A boarding step hangs on a sloping post from the upper side rail of a welded aluminium frame. Where the post passes the lower rail, a short link has to join the two.

Datum is the lower rail's axis. The rail is 44.45 mm round. The post, also 44.45 mm round, passes 88.7 mm away, measured square to both. Rail and post run at right angles to each other.

A person on the middle of the step presses the link with 1.3 kN along its length. Standing on the step's end twists it by up to 350 N m about its own axis. It also helps to hold the two rails together when one wheel hangs in the air. The rail has a vent hole at this joint. Sea water and sand all round. 200 a year.

Twist governs here, not the push, so a closed round section is right. I take 44.45 mm tube, as wide as both neighbours, with a 6.35 mm wall. At 350 N m the shear is 350,000 × 22.2 / 283,000 = 27 MPa. The 1.3 kN push adds under 2 MPa. The rest is kept for the frame's own twist, which comes on top.

Only about 44 mm of open length remains between the two tubes, so a flat plate would save little and would be weak in twist.

Both ends are notched to 44.45 mm, one turned by 90° to the other because rail and post cross. The saddles' tips are cut off blunt to leave metal for the weld.

The stock is 6061-T6, sawn and notched. No hole is needed in the stub, as it vents into the rail.

The model, in CadQuery:

```python
"""Step gusset. A stub of tube from the lower rail, whose axis is Z, to the step post, which runs along Y; it carries the frame's twist from rail to rail.
The heights below count downwards: UPPER_Z is the lower rail's, LOWER_Z the upper rail's."""

import math
import cadquery as cq

RAIL_D = 44.45
RAIL_Y = 550
LOWER_Z = 615
UPPER_Z = 860
COPE_TIP = 13
UPRIGHT_WALL = 6.35
STEP_Y = 750
STEP_Z = 1130
POST_LEAN = math.atan2(STEP_Y - RAIL_Y, STEP_Z - LOWER_Z)
STRUT_L = (UPPER_Z - LOWER_Z) * math.sin(POST_LEAN)

rail = cq.Workplane("XY").circle(RAIL_D / 2).extrude(RAIL_D, both=True)
post = cq.Workplane("XZ", origin=(STRUT_L, 0, 0)).circle(RAIL_D / 2).extrude(RAIL_D, both=True)

result = (
    cq.Workplane("YZ")
    .workplane(offset=COPE_TIP)
    .circle(RAIL_D / 2)
    .circle(RAIL_D / 2 - UPRIGHT_WALL)
    .extrude(STRUT_L - 2 * COPE_TIP)
    .cut(rail)
    .cut(post)
)
```
